1,200 a year: a plain bearing for the copper-faced rod of a linear motor, one at each end. The rod is 20 in diameter and slides 46 mm each way at up to 0.8 m/s, in short bursts, on a film of grease.

Measure along the rod from the floor of the bearing's seat, outward. The seat is a pocket of 35.04 diameter and 2.8 deep, and its floor is open to 24. A steel end plate closes over the pocket from 3 to 6, with a 27 mm hole. It is screwed to the motor's housing, whose end also lies at 3. Retaining compound bonds the bearing into the pocket. On one side an earthing leaf must touch the rod, between 6 and 13.5.

The drive pushes the rod sideways, which loads one bearing with up to 0.5 kN. A rubber ring of 28 outside diameter on the rod strikes the bearing's outer end at each stroke; keep that end at 16 or less.

Bronze CuSn12 is at its best on hardened steel. On soft copper it depends on the grease, for dry the two would gall; at the low pressure below and in short bursts I accept that. The bearing turns complete in one chucking, so bore and flange stay true to each other.

The flange is 35 × 3. It fills the pocket and stands 0.2 proud, just up to the end plate, which keeps it in but does not squeeze it; the retaining compound keeps it from turning. The body is 26 in diameter, which passes the plate's hole, and ends at 16. The bore is 20.1. If the load points at the window described below, 20 × 16 − 10.7 × 10 = 213 mm² carry it. That makes 2.3 MPa, modest for bronze.

For the earthing leaf I mill a flat 8.5 mm from the axis, from the plate's outer face to the end. It cuts into the bore and opens a window 10.7 wide, through which the rod stands 1.5 mm above the flat. The inner 6 mm stay a full ring, and the end face still offers the rubber ring most of its circle.

CAD program (OpenSCAD, mm):

```openscad
// Rod bush.

$fn = 96;

ROD_D = 20;
BUSH_D = 26;
BUSH_BORE = ROD_D + 0.1;
BUSH_FLANGE = 3;
BUSH_FLANGE_D = 35;
BUSH_LONG = 16;
BUSH_FLAT = 8.5;
BRACKET_T = 3;
CHAMFER = 0.5;

module bush_profile() {
    polygon([
        [BUSH_BORE / 2, 0],
        [BUSH_FLANGE_D / 2, 0],
        [BUSH_FLANGE_D / 2, BUSH_FLANGE],
        [BUSH_D / 2, BUSH_FLANGE],
        [BUSH_D / 2, BUSH_LONG - CHAMFER],
        [BUSH_D / 2 - CHAMFER, BUSH_LONG],
        [BUSH_BORE / 2 + CHAMFER, BUSH_LONG],
        [BUSH_BORE / 2, BUSH_LONG - CHAMFER]
    ]);
}

module bush() {
    difference() {
        rotate_extrude() bush_profile();
        // the earthing leaf reaches the rod here
        translate([-BUSH_D / 2, -BUSH_FLAT - BUSH_D, BUSH_FLANGE + BRACKET_T])
            cube([BUSH_D, BUSH_D, BUSH_LONG]);
    }
}

bush();
```
